In a robot arm, the link that keeps the tool level turns at the elbow on two ball bearings, 17 × 30 × 7 mm, side by side in one bore. This part keeps their outer rings against the lip at the bore's far end. The bearings stand 1.5 mm proud of the link's face. Round the bore the link has a round eye, 42 mm across, with four M2.5 threads on a 36 mm circle. A sleeve 20.5 mm across comes out through the middle and turns relative to the link, as do the inner rings. Two rods pull on the link with up to about 140 N each, one 15 mm to either side of its middle, and so try to tilt the bearings. Two hundred arms a year use one each.

The outer rings must be squeezed and the inner rings left free, so the part is a flat ring with a stepped face, turned from 6061.

The step is 30.05 mm wide and 1.3 mm deep. The bearing stands out 1.5 mm, so the ring rests on it with a gap of 0.2 mm to the link. The screws therefore load the bearing and not the eye. The tilting moment is at most 2 × 140 N × 15 mm = 4.2 N m, which four M2.5 screws hold easily.

The hole is 27 mm. It leaves a 1.5 mm band on the outer ring and clears the turning sleeve by more than 3 mm all round. Outside, the part is 42 mm across, flush with the eye. It is 3 mm thick, so 1.7 mm remains over the bearing. The four holes are plain 2.9 mm, with the heads standing on top.

CAD program (FreeCAD, mm):

```python
"""Retainer. Clamps the link's bearings against their lip; z = 0 is the face toward the link."""

import math
import FreeCAD as App
import Part
from FreeCAD import Vector

CLAMP_GAP = 0.2  # under a bearing's clamp ring, so that its screws squeeze the bearing
CLEAR = {2.5: 2.9, 3: 3.4, 4: 4.5, 5: 5.5, 6: 6.6}
SHOE_T = 14
SHOE_LIP = 1.5
RETAINER_ID = 27
RETAINER_T = 3
RETAINER_PCD = 36
EYE_R = 21
B6903 = (17, 30, 7)


def polar(r, degrees):
    return r * math.cos(math.radians(degrees)), r * math.sin(math.radians(degrees))


def lathe(*corners):
    """A half section of (diameter, z) or (diameter, z, chamfer), to revolve about Z."""
    points = [Vector(c[0] / 2, 0, c[1]) for c in corners]
    outline = []
    for k, (p, c) in enumerate(zip(points, corners)):
        if len(c) > 2:
            before = (points[k - 1] - p).normalize()
            after = (points[(k + 1) % len(points)] - p).normalize()
            outline += [p + before * c[2], p + after * c[2]]
        else:
            outline.append(p)
    return Part.Face(Part.makePolygon(outline + outline[:1]))


def around(pcd, count, start=0):
    return [Vector(*polar(pcd / 2, start + 360 * k / count), 0) for k in range(count)]


RETAINER_HOLES = around(RETAINER_PCD, 4)

seat = 2 * B6903[2] + SHOE_LIP - SHOE_T - CLAMP_GAP
section = lathe(
    (RETAINER_ID, seat),
    (B6903[1] + 0.05, seat),
    (B6903[1] + 0.05, 0, 0.3),
    (2 * EYE_R, 0),
    (2 * EYE_R, RETAINER_T, 0.6),
    (RETAINER_ID, RETAINER_T),
)
retainer = section.revolve(Vector(0, 0, 0), Vector(0, 0, 1), 360)
holes = [Part.makeCylinder(CLEAR[2.5] / 2, RETAINER_T, p) for p in RETAINER_HOLES]
retainer = retainer.cut(holes)

result = retainer
Part.show(result)
```
